In a plate reader's stage, this part joins a guide carriage to all that rides on it. Measured right, back and up in mm from the centre of the carriage's top (27 x 45, M3 threads at ±10,±10), it carries a crosswise rail, 12 x 65, centred at (−2.5,0) with M3 screws 25 apart; a belt clamp below, M3 at (−26,10/20); a cable bracket, M3 at (34/40,−10); and a flag screw, M3 at (26.5,10). A 20 mm square stepper faces left at x −3, its axis 31 back and 30.5 up, with a 15 pilot and M2 screws 16 apart. An M4 transport screw comes from behind at x −24.5, 18 up, and must find thread no further back than 55.5. A hand may press with 50 N, 192 forward and 139 left, through the rail. With the carriage at its foremost, an idler's screw head, 9.5 across, stands at (−26,−19) and reaches 1.75 above the carriage's top; the plate must clear it. A wall stands at x 45; 600 a year.

The hand's load tips the rail about its edge, 6 mm from its screws: 50 x 186 / (6 x 2) is about 775 N on each M3 on average. That asks for real thread, so the part is 4 mm steel, in which the screws hold by seven turns. It is laser-cut, bent, then drilled and tapped, and zinc plated.

The main plate lies flat on the carriage and ends at x 43.5, 1.5 mm from the wall. A tongue at its left rear carries two upright flanges. One, 24 wide, has its right face at x −3 for the motor, with a 15.5 hole for the pilot. The other, 15 wide, has its rear face 55.5 back and a tapped M4 hole for the transport screw.

Screw holes alone would let the guides sit askew. Two pressed 3 mm dowels therefore locate the carriage's side, 22 apart, and two more the rail's side, 41 apart.

The part in build123d (millimetres):

```python
"""Saddle. The centre of the carriage's top, from which the brief measures, lies at (50, 68, 122.5) here; x points right, y back and z up."""

from build123d import *

X, Y, Z = Vector(1, 0, 0), Vector(0, 1, 0), Vector(0, 0, 1)
CUT, BASE = Mode.SUBTRACT, (Align.CENTER, Align.CENTER, Align.MIN)
M2_FREE = 2.4
M3_FREE = 3.4
NEMA8_HOLE = 15.5
DOWEL_D = 3
DOWEL_TIGHT = 2.98


def grid(xs, ys, zs):
    return [Vector(x, y, z) for x in xs for y in ys for z in zs]


def pair(middle, span):
    return middle - span / 2, middle + span / 2


DEPTH = 370
SHEET = 1.5
BACK = DEPTH - 0.5
NEST_X = -37.5
NEST_FRONT = -121.3
NEST_W = 86.2
UNDER_Z = 143.5
LEDGE_Z = 146.5
PLATE_W = 85.48
PLATE_L = 127.76
PLATE = Vector(NEST_X + (PLATE_W - NEST_W) / 2, NEST_FRONT + PLATE_L / 2, LEDGE_Z)
OUT = -32
IN = 244
SHIFT = (-6, 1)
DECK = 109.5
BRACKET_T = 4
GUIDE_H = 13
BLOCK_W = 27
RAIL_W = 12
RAIL_X = 50
BLOCK_Y = 68
SADDLE = DECK + GUIDE_H
RAIL = Vector(RAIL_X, BLOCK_Y + (OUT + IN) / 2, DECK)
CROSS_RAIL = Vector(RAIL_X + sum(SHIFT) / 2, BLOCK_Y, SADDLE + BRACKET_T)
CROSS_RAIL_SCREWS = [CROSS_RAIL + X * x for x in pair(0, 25)]
BLOCK_SCREWS = grid(pair(RAIL_X, 20), pair(BLOCK_Y, 20), [SADDLE])
CLAMP_SCREWS = grid([24], (78, 88), [SADDLE])
SHIFTER = Vector(47, 99, 153)
FLAG = Vector(76.5, 78, SADDLE + BRACKET_T)
BRACKET_X = (80.5, 93.5)
BRACKET_SCREWS = grid(pair(sum(BRACKET_X) / 2, 6), [58], [SADDLE + BRACKET_T])
SHIPPING = Vector(25.5, BACK, 140.5)
SHIPPING_X = (18, 33)
SHIPPING_Y = BACK - SHEET - 0.5 - IN
READ_X = PLATE.X + sum(SHIFT) / 2
READ_Y = 116
LOWER_BAR_H = 19
POST_H = 43
CHANNELS = [-97] + [READ_X + 9 * (k - 3.5) for k in range(8)]
POST_Z = DECK + LOWER_BAR_H
UPPER_Z = DECK + LOWER_BAR_H + POST_H
FORK_PINS, FORK_SCREWS = (grid(CHANNELS[:1], pair(READ_Y + 23, span), [DECK]) for span in (26, 12))


def posts(points, way, d, length, mode=Mode.ADD):
    with Locations(*[Plane(p, z_dir=way) for p in points]):
        Cylinder(d / 2, length, align=BASE, mode=mode)


def holes(points, way, d, depth):
    posts(points, way, d, depth, CUT)


def level(points, z):
    return [Vector(p.X, p.Y, z) for p in points]


def folded(plane, corners, t, r, span):
    """A sheet of thickness t, bent with inside radius r along a middle line."""
    with BuildPart() as sheet:
        with BuildSketch(plane.offset(span[0])):
            with BuildLine():
                FilletPolyline(*corners, radius=r + t / 2)
            trace(line_width=t)
        extrude(amount=span[1] - span[0], dir=plane.z_dir)
    return sheet.part


def square(middle, u, v, span=16):
    """The four screws of a NEMA 8 face."""
    return [middle + u * a + v * b for a in pair(0, span) for b in pair(0, span)]


def flange(x, z0, z1, ys, width=10):
    """A flange of a bracket: its right face is at x, and it leaves the level z0 toward z1."""
    x, z0 = x - BRACKET_T / 2, z0 + BRACKET_T / 2
    return folded(Plane.XZ, [(x - width, z0), (x, z0), (x, z1)], BRACKET_T, BRACKET_T, (-ys[1], -ys[0]))


CARRIER_PINS = grid((-49, -14), [24], [UNDER_Z])
DOWELS = {  # the piece that they are pressed into, and their middles
    "Deck-1": grid([RAIL_X - (RAIL_W + DOWEL_D) / 2], pair(RAIL.Y, 280), [DECK - 1.5]) + FORK_PINS,
    "Saddle-1": grid([RAIL_X - (BLOCK_W + DOWEL_D) / 2], pair(BLOCK_Y, 22), [SADDLE])
                + grid(pair(CROSS_RAIL.X, 41), [BLOCK_Y - (RAIL_W + DOWEL_D) / 2], [CROSS_RAIL.Z - 1.5]),
    "Carrier arm-1": grid(pair(RAIL_X, 24), [BLOCK_Y - (BLOCK_W + DOWEL_D) / 2], [UNDER_Z - BRACKET_T]) + CARRIER_PINS,
    "Fork post-1": level(FORK_PINS, POST_Z) + level(FORK_PINS, UPPER_Z),
}

ys, root, edge, (left, right) = pair(SHIFTER.Y, 24), SHIFTER.X - 2 * BRACKET_T - 2, BRACKET_X[1], SHIPPING_X
y, z = SHIPPING_Y - BRACKET_T / 2, SADDLE + BRACKET_T / 2
with BuildPart() as saddle:
    with BuildSketch(Plane.XY.offset(SADDLE)) as plan:
        Polygon((left, 57), (34, 53), (edge, 53), (edge, 83), (root, 83), (root, ys[1]), (left, ys[1]), align=None)
        fillet(plan.vertices().filter_by_position(Axis.Y, 0, 90), 2)
    extrude(amount=BRACKET_T)
    add(flange(SHIFTER.X, SADDLE, SHIFTER.Z + 12, ys))
    add(folded(Plane.YZ, [(ys[1], z), (y, z), (y, SHIPPING.Z + 6)], BRACKET_T, BRACKET_T, (left, right)))
    holes(BLOCK_SCREWS + CLAMP_SCREWS, Z, M3_FREE, BRACKET_T)
    holes(CROSS_RAIL_SCREWS + BRACKET_SCREWS + [FLAG], -Z, 3, BRACKET_T)
    holes(level(DOWELS["Saddle-1"], SADDLE), Z, DOWEL_TIGHT, BRACKET_T)
    holes([SHIFTER], -X, NEMA8_HOLE, BRACKET_T)
    holes(square(SHIFTER, Y, Z), -X, M2_FREE, BRACKET_T)
    holes([Vector(SHIPPING.X, SHIPPING_Y, SHIPPING.Z)], -Y, 4, BRACKET_T)

result = saddle.part
```
